A brake weight of 1.9 kg falls down an upright rod. Please design the rod; the machine has one, and one machine is built a year.

Heights are from the floor of the rod's socket.

- Socket: 8.2 mm wide and 10 mm deep, with a 4.5 mm hole up through its 4 mm floor.
- The weight is 65 mm high and slides on two dry plastic bushes with 8.1 mm bores, one at each end.
- Raised, its underside is at 72 mm. It falls to a rubber buffer at 15 mm.
- To reset the latch, a hand lifts the weight a little above its raised position. It must not come off the rod.
- While raised, the latch pushes the weight sideways with 16 N at its lower edge and holds it up off-centre, which adds 0.6 N m.
- The rod's top end is free.

The bushes call for a smooth 8 mm rod, which leaves them 0.1 mm of play. It stands free above its socket, so stiffness counts. The latch's push acts 62 mm above the socket and gives 1.0 N m; with the off-centre load it is 1.6 N m, or 34 MPa around the tapped hole. Steel C45 bends a third as much as aluminium would, which keeps the bushes from binding.

The length is 140 mm. The raised weight's top is at 137 mm, so a hand can lift it by 3 mm before it meets a washer on the rod's end.

Both ends are faced, chamfered 0.5 mm and tapped M4, 10 mm deep. One screw holds the rod from under the socket, the other holds the washer. As the ends are alike, the rod cannot be fitted the wrong way round.

CAD program (FreeCAD, mm):

```python
"""Guide rod. The brake weight slides on it."""

import math
import FreeCAD as App
import Part
from FreeCAD import Vector

GUIDE_LENGTH = 140
ROD_D = 8
Z = Vector(0, 0, 1)
PITCH = {3: 0.5, 4: 0.7, 5: 0.8, 6: 1, 8: 1, 16: 1}


def tan(degrees):
    return math.tan(math.radians(degrees))


def lathe(profile):
    """A body of revolution about z, from (radius, z) corners."""
    points = [Vector(r, 0, z) for r, z in profile]
    section = Part.Face(Part.makePolygon(points + points[:1]))
    return section.revolve(Vector(0, 0, 0), Z, 360)


def drill(body, at, along, d, depth):
    """Cut a blind tapped hole."""
    pitch = PITCH[d]
    core, core_depth = d - pitch, depth + 3 * pitch
    body = body.cut(Part.makeCylinder(d / 2, depth, at, along))
    body = body.cut(Part.makeCylinder(core / 2, core_depth, at, along))
    return body.cut(Part.makeCone(core / 2, 0, core / 2 / tan(59), at + along * core_depth, along))


EDGE = 0.5


def bar_profile(d, z0, z1, edge=EDGE):
    r = d / 2
    return [(r - edge, z0), (r, z0 + edge), (r, z1 - edge), (r - edge, z1), (0, z1), (0, z0)]


ROD_THREAD = 10


def tapped_ends(body, length):
    body = drill(body, Vector(0, 0, 0), Z, 4, ROD_THREAD)
    return drill(body, Vector(0, 0, length), Vector(0, 0, -1), 4, ROD_THREAD)


part = lathe(bar_profile(ROD_D, 0, GUIDE_LENGTH))
result = tapped_ends(part, GUIDE_LENGTH)
Part.show(result)
```
